Datum: a quadcopter's flat belly, below the rotor centre; x right, y aft, z down. Sizes in mm.
- Carries the tilting camera, up to 20 g, and a 50 g payload stuck on near (0, 0). Landings reach 6 g.
- Belly: pilots for 2.3 screws at (−1, 2) and (−5, 23). A plug stands left of x = −17.
- Camera ear: 3 thick, x = −2.4 to 0.6, turning about an x axis at y = 18, z = 15. Bore 5.05. Two opposite arcs, radii 4.1 to 6.05, are 105° long; with the camera level, one runs from −30° to 75°, measured from aft toward down.
- Tilt: 45° down from level, held by friction. A rubber washer 5 × 8 × 2, a steel washer and a 2.3 screw go on from the left.
- Lead cover: inside 15.2 × 25.5, centred at (11.5, 13.5), rim at z = 23.5. It seats at z = 26 with a 1.7 screw at (13.5, 21).
- 50,000 a year.

I combine a belly plate and a hinge pillar in one ABS moulding. The plate is 28 × 58 mm, wider under the pillar, and 2 mm thick, with two rails 2 mm high to stiffen it around the payload. It stays clear of the plug on the left.

The pillar rises to z = 26 and fits inside the lead cover. It is hollow with 1.2 mm walls, cored from the belly side, so it has no thick section to sink.

A 4.8 mm spigot carries the ear. It ends at x = −4.0, where the steel washer seats. That leaves 1.6 mm for the 2 mm rubber, so the spigot's length sets the friction rather than how hard the screw is driven. A ring behind the ear takes the squeeze.

Two 60° lugs enter the ear's 105° arcs and leave exactly 45° of travel. They end 0.4 mm short of the ear's left face. One mould slide from the left forms the whole hinge.

CAD program (CadQuery, mm):

```python
"""Mount base. The belly, the brief's z = 0, lies at z = 79 here; x and y are the brief's."""

import math
import cadquery as cq

BELLY = 79  # the flat that carries the camera mount
DRAFT = 1
PIN_DRAFT = 0.6
SMALL_PILOT = 1.35
SMALL_BOSS = 4
LARGE_PILOT = 1.8
LARGE_CLEAR = 2.5
PILOT_DEPTH = 4.6
MOUNT_W, MOUNT_FROM, MOUNT_TO, MOUNT_T, RAIL_X, RAIL_W, RAIL_H = 28, -30, 28, 2, 9.5, 2, 2
MOUNT_SCREWS = [(-1, 2), (-5, 23)]
PILLAR_X, PILLAR_Y, PILLAR_W, PILLAR_L, PILLAR_TOP = 11.5, 16.8, 15, 18.4, 105
HEAD_SCREW = (13.5, 21)
CASE_WALL = 1.2
PIVOT = (0, 18, 94)
EAR_FACE = 0.6
EAR_T = 3
JOURNAL_D = 4.8
STOP_IN, STOP_OUT, STOP_ARC, STOP_H = 4.25, 5.9, 60, 2.6  # two lugs that end the tilt
FRICTION_T = 2
JOURNAL_END = EAR_FACE - EAR_T - 0.8 * FRICTION_T  # the rubber is squeezed by a fifth


def slope(degrees):
    return math.tan(math.radians(degrees))


def rib(x, y, length, width, z0, z1, draft):
    """A drafted block standing at x, y: length by width at its top z0, larger toward z1."""
    more = 2 * (z0 - z1) * slope(draft)
    return (
        cq.Workplane("XY", origin=(x, y, z1))
        .rect(length + more, width + more)
        .extrude(z0 - z1, taper=draft)
    )


def on_pivot(x):
    """A workplane across the tilt axis."""
    return cq.Workplane("YZ", origin=(x, PIVOT[1], PIVOT[2]))


def web(length, width, x0, x1):
    """A drafted block about the tilt axis: length by width at x0, larger toward x1."""
    more = 2 * (x1 - x0) * slope(PIN_DRAFT)
    return (
        on_pivot(x0)
        .rect(length, width)
        .workplane(offset=x1 - x0)
        .rect(length + more, width + more)
        .loft()
    )


def stop(way):
    """A piece of a ring about the tilt axis."""
    c = way * math.cos(math.radians(STOP_ARC / 2))
    s = math.sin(math.radians(STOP_ARC / 2))
    return (
        on_pivot(EAR_FACE - STOP_H)
        .moveTo(STOP_IN * c, -STOP_IN * s)
        .lineTo(STOP_OUT * c, -STOP_OUT * s)
        .threePointArc((way * STOP_OUT, 0), (STOP_OUT * c, STOP_OUT * s))
        .lineTo(STOP_IN * c, STOP_IN * s)
        .threePointArc((way * STOP_IN, 0), (STOP_IN * c, -STOP_IN * s))
        .close()
        .extrude(STOP_H + 0.5)
    )


def pillar(wall=0, radius=2):
    """A drafted box from its rim to its floor; with a wall, the room in it."""
    outline = (
        cq.Sketch()
        .rect(PILLAR_W - 2 * wall, PILLAR_L - 2 * wall)
        .vertices()
        .fillet(radius - wall)
    )
    box = (
        cq.Workplane("XY", origin=(PILLAR_X, PILLAR_Y, BELLY))
        .placeSketch(outline)
        .extrude(PILLAR_TOP - BELLY - wall, taper=DRAFT)
    )
    if not wall:
        box = box.faces(">Z").edges().fillet(0.7)
    return box


deck, wall_x = BELLY + MOUNT_T, PILLAR_X - PILLAR_W / 2 + 0.9
side, corner = MOUNT_W / 2, 1.5
pad_side, pad_from = PILLAR_X + PILLAR_W / 2 + 1, PILLAR_Y - PILLAR_L / 2 - 2

mount = (
    cq.Workplane("XY", origin=(0, 0, BELLY))
    .moveTo(-side + corner, MOUNT_FROM)
    .lineTo(side - corner, MOUNT_FROM)
    .tangentArcPoint((corner, corner))
    .lineTo(side, pad_from)
    .lineTo(pad_side - corner, pad_from)
    .tangentArcPoint((corner, corner))
    .lineTo(pad_side, MOUNT_TO - corner)
    .tangentArcPoint((-corner, corner))
    .lineTo(-side + corner, MOUNT_TO)
    .tangentArcPoint((-corner, -corner))
    .lineTo(-side, MOUNT_FROM + corner)
    .tangentArcPoint((corner, -corner))
    .close()
    .extrude(MOUNT_T, taper=2)
)

# stiffening rails, and the tongue between them
for way in (1, -1):
    mount = mount.union(rib(way * RAIL_X, MOUNT_FROM + 20, RAIL_W, 37, deck + RAIL_H, deck - 0.5, 3))
mount = mount.union(rib(0, MOUNT_FROM + 13, 11, 19, deck + 0.9, deck - 0.5, 10))
mount = mount.union(pillar())

# thrust ring, journal, webs and stop lugs of the tilt hinge
ring = (
    cq.Workplane("XY", origin=PIVOT)
    .polyline([(EAR_FACE, 4.1), (EAR_FACE, 6), (wall_x, 6.1), (wall_x, 4)])
    .close()
    .revolve(360, (0, 0, 0), (1, 0, 0))
)
journal = on_pivot(JOURNAL_END).circle(JOURNAL_D / 2).extrude(wall_x - JOURNAL_END)
mount = mount.union(ring).union(journal)
for length, width in ((10, 1), (1, 10)):
    mount = mount.union(web(length, width, EAR_FACE + 0.3, wall_x))
for way in (1, -1):
    mount = mount.union(stop(way))

mount = mount.cut(pillar(CASE_WALL))

boss_h = PILOT_DEPTH - 0.5
head_screw = cq.Vector(*HEAD_SCREW, PILLAR_TOP - PILOT_DEPTH)
boss = cq.Solid.makeCone(
    SMALL_BOSS / 2, SMALL_BOSS / 2 + boss_h * slope(PIN_DRAFT), boss_h, head_screw
)
mount = mount.union(cq.Workplane(obj=boss))
mount = mount.cut(
    cq.Workplane("XY", origin=head_screw.toTuple()).circle(SMALL_PILOT / 2).extrude(PILOT_DEPTH)
)
mount = mount.cut(
    on_pivot(JOURNAL_END).circle(LARGE_PILOT / 2).extrude(wall_x + 2 - JOURNAL_END)
)
mount = mount.cut(
    cq.Workplane("XY", origin=(0, 0, BELLY))
    .pushPoints(MOUNT_SCREWS)
    .circle(LARGE_CLEAR / 2)
    .extrude(MOUNT_T)
)

result = mount
```
